A small brushed motor needs a pinion on its 1.5 mm steel shaft, whose end carries a knurl 1.55 across the crests and 1.5 long. The motor gives 6.2 mN m at stall and runs at up to 14,500 rpm.

The pinion drives a 56-tooth acetal wheel of module 0.3 and 17.1 mm across, with its axis 9.75 from the shaft; the ratio calls for 9 teeth. Taking the deck's face as zero, the wheel's teeth lie from 0.2 to 1.0 and may float up by 0.2. The pinion runs in a pocket 4.8 across whose ceiling is at 2.1, and it must not touch the end of the motor's fixed boss, which is at 0. The rotor floats 0.1 either way along its axis. The pinion has to stay on the shaft by its fit alone. Quantity: 20,000 a year.

With 9 teeth at module 0.3 the root circle is only 2.2 across, so a 1.5 bore leaves about 0.35 of wall. Brass holds a press fit at that thickness, runs well on acetal and cuts cleanly. The blank is turned and drilled from bar, then hobbed.

The teeth run the full length with no shoulder, so the hob passes straight through. At 1.5 long, starting 0.1 above the motor's boss, the pinion would cover the wheel's 0.8 face even when the wheel floats. But the rotor's own float of 0.1 would use up the whole gap to the boss, and the pinion could rub on it. So the press is set to leave 0.2 there with the rotor in mid float, which is 0.1 with the rotor pushed right down, as it is under the press. The pinion then stands 0.1 past the shaft's end, keeps at least 0.1 from the boss and 0.3 from the ceiling, and still meets at least 0.7 of the wheel's face. The profile is shifted outward by 0.45 module, because nine standard teeth would be undercut.

The bore matches the plain shaft, so only the knurl's crests bite, by 0.025 a side. A 0.1 chamfer at its mouth starts the press.

The part in build123d (millimetres):

```python
"""Motor pinion. z = 0 is its end next to the motor's boss, not the deck's face."""

from math import acos, cos, hypot, pi, radians, sin, sqrt, tan
from build123d import *

DRAFT = 0.5
LEAD_IN, SMALL_LEAD_IN = 0.3, 0.1
ACETAL_PLAY = (0.06, 0.35)  # backlash, and the play under the mating tips in modules: ample, as the acetal wheel grows over the warm motor
MESH_1 = (0.3, 9, 56, 0.95, 0.45, -0.02, *ACETAL_PLAY)  # motor pinion to acetal wheel
PRESSURE_ANGLE = 20
PINION_LONG = 1.5  # pressed on to start 0.2 above the motor's boss, with the rotor in mid float
PINION_BORE = 1.5


def centres(mesh):
    return mesh[0] * (mesh[1] + mesh[2]) / 2


def lean(rise, angle=DRAFT):
    return rise * tan(radians(angle))


def bore(d, depth, mouth=LEAD_IN, angle=0):
    """A hole from z = 0, upward or downward, with a chamfer at its mouth."""
    way = 1 if depth > 0 else -1
    with BuildPart() as hole:
        with BuildSketch(Plane.XZ):
            Polygon((0, 0), (d / 2 + mouth, 0), (d / 2, way * mouth), (d / 2 - lean(abs(depth) - mouth, angle), depth), (0, depth), align=None)
        revolve(axis=Axis.Z)
    return hole.part


def toothed(mesh, side, first):
    """Involute outline of the pinion (side 1) or the wheel (-1); one tooth is centred on the angle first.
    Each root is one full round, tangent to the flanks where the mating tips leave them."""
    module, (addendum, shift, bias, backlash, tip_play), (teeth, mates) = mesh[0], mesh[3:], mesh[1:3][::side]
    alpha, pitch_r, mate_r, step = radians(PRESSURE_ANGLE), module * teeth / 2, module * mates / 2, 2 * pi / teeth
    tip_r, mate_tip = pitch_r + module * (addendum + side * shift), mate_r + module * (addendum - side * shift)
    base_r, root_r = pitch_r * cos(alpha), centres(mesh) - mate_tip - module * tip_play
    start_r = hypot(base_r, centres(mesh) * sin(alpha) - sqrt(mate_tip**2 - (mate_r * cos(alpha)) ** 2))
    thick = module * (pi / 2 + 2 * side * shift * tan(alpha)) - side * bias - backlash / 2
    involute = lambda angle: tan(angle) - angle
    half = lambda r: thick / (2 * pitch_r) + involute(alpha) - involute(acos(base_r / r))
    polar = lambda r, angle: Vector(r * cos(angle), r * sin(angle))
    radii = [start_r + (tip_r - start_r) * t for t in (0, 0.08, 0.3, 0.6, 1)]
    half_gap, slope = step / 2 - half(start_r), acos(base_r / start_r)
    handle = 4 / 3 * (start_r * cos(half_gap) - root_r) / cos(half_gap + slope)  # brings the root's curve down to root_r
    with BuildSketch() as outline:
        with BuildLine():
            for k in range(teeth):
                middle = radians(first) + k * step
                rising = [polar(r, middle - half(r)) for r in radii]
                falling = [polar(r, middle + half(r)) for r in reversed(radii)]
                Spline(*rising)
                ThreePointArc(rising[-1], polar(tip_r, middle), falling[0])
                Spline(*falling)
                near, far = middle + half(start_r), middle + step - half(start_r)
                Bezier(falling[-1], falling[-1] - polar(handle, near - slope), polar(start_r, far) - polar(handle, far + slope), polar(start_r, far))
        make_face()
    return outline.sketch


def pinion(mesh, toward):
    """A tooth points toward the wheel."""
    return toothed(mesh, 1, toward)


with BuildPart() as gear:
    with BuildSketch():
        add(pinion(MESH_1, 0))
    extrude(amount=PINION_LONG)
    add(bore(PINION_BORE, PINION_LONG, SMALL_LEAD_IN), mode=Mode.SUBTRACT)

result = gear.part
```
